- Movable rear part of each V-tail panel on a survey drone; steers in pitch and yaw, ±25°.
- Datum, mm: y along the panel from the fuselage's middle, x forward from the trailing edge.
- Continues a symmetric 14 % aerofoil, chord 154 at y 72 and 105 at y 353. The hinge lies at 70.5 % of the chord.
- The fuselage's fixed stub ends at y 72, the panel's opening at y 351. Its round wall is 0.7 clear of a nose that is centred on the hinge and touches both faces.
- Fixed 2 mm hinge wire from y 353 to 83, held by 4 mm wide lugs near y 333, 213 and 93. Each is 5.6 diameter round the wire, on a neck 4.4 thick from the opening's round wall.
- Servo arm on the hinge line, y 73.8–80.2: hub 6.4 diameter, blade 3.6 thick reaching 13 aft, cross-tapped M2 9.5 aft at y 76.5.
- Air moment about 0.07 N m; servo stall 0.5 N m.
- −10 to 40 °C, rain. 120 a year, half for each side.

Tail weight counts against the balance, so this is a hollow sintered PA12 shell with 0.8 mm walls, solid near its 0.9 mm trailing edge, at the servo arm and round the lug slots. Since the section is symmetric, the same piece turned over serves the other side.

It is 276 mm long. The round nose is centred on the hinge, with a radius falling from about 6.7 to 4.7 mm, so the gap stays constant as it turns.

The servo arm fits in a slot at the inner end, and one countersunk M2 screw clamps the surface to it. The arm alone fixes the position along the hinge. The lug slots leave 0.9 mm each way at the inner lug and 1.3 mm at the others, and 1.5 mm remains at the outer end for heat growth. The slots flare by 20° a side to clear the lugs at full throw. The wire runs in a 2.4 mm bore.

CAD program (build123d, mm):

```python
"""Ruddervator. Here x runs aft, with 0 at the trailing edge, so the part lies at negative x."""

import math
from bisect import bisect
from build123d import *

PLAY = 0.2  # a side, in printed sockets and sleeves
EDGE = 0.9  # thickness of trailing edges
TAIL_FOIL = (0.14, 0, EDGE)
TAIL = [(72, -154, 0, 0, 0), (353, -105, 0, 0, 0)]
RUDDER_Y, RUDDER_HINGE = (73.5, 349.5), 0.705
SUB, PRIVATE = Mode.SUBTRACT, Mode.PRIVATE


def between(rows, at):
    """The row at that station, on a smooth curve through the rows; a straight one through two."""
    k = min(max(bisect([r[0] for r in rows], at) - 1, 0), len(rows) - 2)
    a, b = rows[k], rows[k + 1]
    h = b[0] - a[0]
    t = (at - a[0]) / h

    def rate(i, j):
        spans = [(q[0] - p[0], (q[j] - p[j]) / (q[0] - p[0])) for p, q in zip(rows[max(i - 1, 0):], rows[max(i - 1, 0) + 1:i + 2])]
        (h0, s0), (h1, s1) = spans[0], spans[-1]
        return (s0 * h1 + s1 * h0) / (h0 + h1) if s0 * s1 else 0

    return (at, *((1 + 2 * t) * (1 - t) ** 2 * a[j] + t * (1 - t) ** 2 * h * rate(k, j) + t * t * (3 - 2 * t) * b[j] + t * t * (t - 1) * h * rate(k + 1, j) for j in range(1, len(a))))


def steps(a, b, count):
    return [a + (b - a) * k / (count - 1) for k in range(count)]


def block(x0, x1, y0, y1, z0, z1):
    return Solid.make_box(abs(x1 - x0), abs(y1 - y0), abs(z1 - z0), Plane((min(x0, x1), min(y0, y1), min(z0, z1))))


def rod(a, b, d):
    a, b = Vector(a), Vector(b)
    return Solid.make_cylinder(d / 2, (b - a).length, Plane(a, z_dir=b - a))


def post(d, z0, z1, x=0, y=0):
    return rod((x, y, z0), (x, y, z1), d)


def turned(*outline):
    """A solid of revolution about z from (radius, z) corners."""
    return Solid.revolve(Face(Wire.make_polygon([(r, 0, z) for r, z in outline])), 360, Axis.Z)


def facing(at, way, x=None):
    return Location(Plane(at, x_dir=x, z_dir=way))


def spline(points, **more):
    return Edge.make_spline([Vector(p) for p in points], parameters=list(range(len(points) + bool(more.get("periodic")))), **more)


def foil_at(row, foil, u, side=0, inset=0.0):
    """The point at u of the chord on a section's upper face (side 1), lower face (-1) or camber line (0)."""
    (y, x0, x1, z0, z1), (thick, camber, edge) = row, foil

    def point(s):
        v = s * s
        half = 5 * thick * (0.2969 * abs(s) - 0.126 * v - 0.3516 * v ** 2 + 0.2843 * v ** 3 - 0.1036 * v ** 4) * (x1 - x0) + edge / 2 * v
        arch = camber * ((0.8 * v - v * v) / 0.16 if v < 0.4 else (0.2 + 0.8 * v - v * v) / 0.36) * (x1 - x0)
        return Vector(x0 + (x1 - x0) * v, y, z0 + (z1 - z0) * v + arch + math.copysign(half, s) * abs(side))

    s = math.sqrt(u) * (side or 1)
    along = (point(s + 1e-4) - point(s - 1e-4)).normalized() if inset else Vector()
    return point(s) + Vector(along.Z, 0, -along.X) * inset


WIRE_D = 2
WIRE_LENGTH = 270
KNUCKLES = (20, 140, 260)
KNUCKLE_W, KNUCKLE_PLAY = 4, (1.3, 1.3, 0.9)  # the servo's arm alone sets a surface along its hinge; it floats so far each way on the knuckles
SERVO_BACK = 2.7
ARM_Z = (3, 9.4)
ARM_REACH = 13
HORN_SCREW = (9.5, 3.6, 6.2)


def prism(points, z0, z1):
    return Solid.extrude(Face(Wire.make_polygon([(x, y, z0) for x, y in points])), (0, 0, z1 - z0))


def countersink(d, depth):
    """For an ISO 10642 head that is flush with z = 0."""
    return turned((0, 3), (1.12 * d + 0.02, 3), (1.12 * d + 0.02, 0), (d / 2 + 0.2, -0.62 * d + 0.18), (d / 2 + 0.2, -depth), (0, -depth))


def hinge_circle(rows, foil, u, y):
    """A control surface's round nose at one station: centre, radius, where it meets each face, and the way aft."""
    row = between(rows, y)
    centre = foil_at(row, foil, u)
    touch = [min(steps(u - 0.03, u + 0.03, 121), key=lambda v: (foil_at(row, foil, v, side) - centre).length) for side in (1, -1)]
    return centre, (foil_at(row, foil, touch[0], 1) - centre).length, touch, (centre - foil_at(row, foil, u - 0.08)).normalized()


def hinge_frame(rows, foil, u, y):
    """z outward along the hinge line, x aft."""
    centre, _, _, aft = hinge_circle(rows, foil, u, y)
    way = (foil_at(rows[1], foil, u) - foil_at(rows[0], foil, u)).normalized()
    return facing(centre, way, aft - way * aft.dot(way))


RUDDER = (TAIL, TAIL_FOIL, RUDDER_HINGE)
RUDDER_SERVO = hinge_frame(*RUDDER, RUDDER_Y[0] - SERVO_BACK)
RUDDER_WIRE = hinge_frame(*RUDDER, TAIL[1][0] - 0.2)
HORN_SCREW_AT = facing(HORN_SCREW, (0, 1, 0))


def control_surface(rows, foil, u, ends, servo, wire, wire_end):
    """Hollow, round-nosed; it slides from behind over the knuckles and the servo's arm, and one screw clamps it to that. The powder is blown out from end to end, behind the knuckles."""
    def section(y, inset, last):
        (centre, r, touch, aft), row = hinge_circle(rows, foil, u, y), between(rows, y)
        upper, lower = ([foil_at(row, foil, v, side, inset) for v in steps(start, last, 5)] for start, side in zip(touch, (1, -1)))
        return Wire([Edge.make_three_point_arc(lower[0], centre - aft * (r - inset), upper[0]), spline(upper), Edge.make_line(upper[-1], lower[-1]), spline(lower[::-1])])

    flare = math.tan(math.radians(20))
    slots = [(-back - KNUCKLE_W / 2 - play, -back + KNUCKLE_W / 2 + play) for back, play in zip(KNUCKLES, KNUCKLE_PLAY)]
    with BuildPart() as surface:
        with BuildPart(mode=PRIVATE) as room:
            add(Solid.make_loft([section(y, 0.8, 0.945) for y in (ends[0] + ARM_Z[1], ends[1] - 1)], True))
            add([wire * block(-12, 4.5, -12, 12, -back - 6, -back + 6) for back in KNUCKLES], mode=SUB)
        add(Solid.make_loft([section(y, 0, 1) for y in ends], True))
        add(room.part, mode=SUB)
        add([wire * prism([(3.3, -1.5), (3.3, 1.5), (1.2, 3.2), (-10, 3.2 + 11 * flare), (-10, -3.2 - 11 * flare), (1.2, -3.2)], *slot) for slot in slots], mode=SUB)
        add([wire * post(WIRE_D + 2 * PLAY, -wire_end - 0.5, 1), wire * post(4.4, -6, 1), wire * block(1, 13, -1.2, 1.8, -5, 1)], mode=SUB)
        add([servo * s for s in (block(-12, 3.7, -3.2 - PLAY, 3.2 + PLAY, 0, ARM_Z[1] + 0.3), block(0, ARM_REACH + 0.5, -1.8 - 2 * PLAY, 1.8, 0, ARM_Z[1] + 4), HORN_SCREW_AT * countersink(2, 2.5))], mode=SUB)
    return surface.part


result = control_surface(*RUDDER, RUDDER_Y, RUDDER_SERVO, RUDDER_WIRE, WIRE_LENGTH)
```
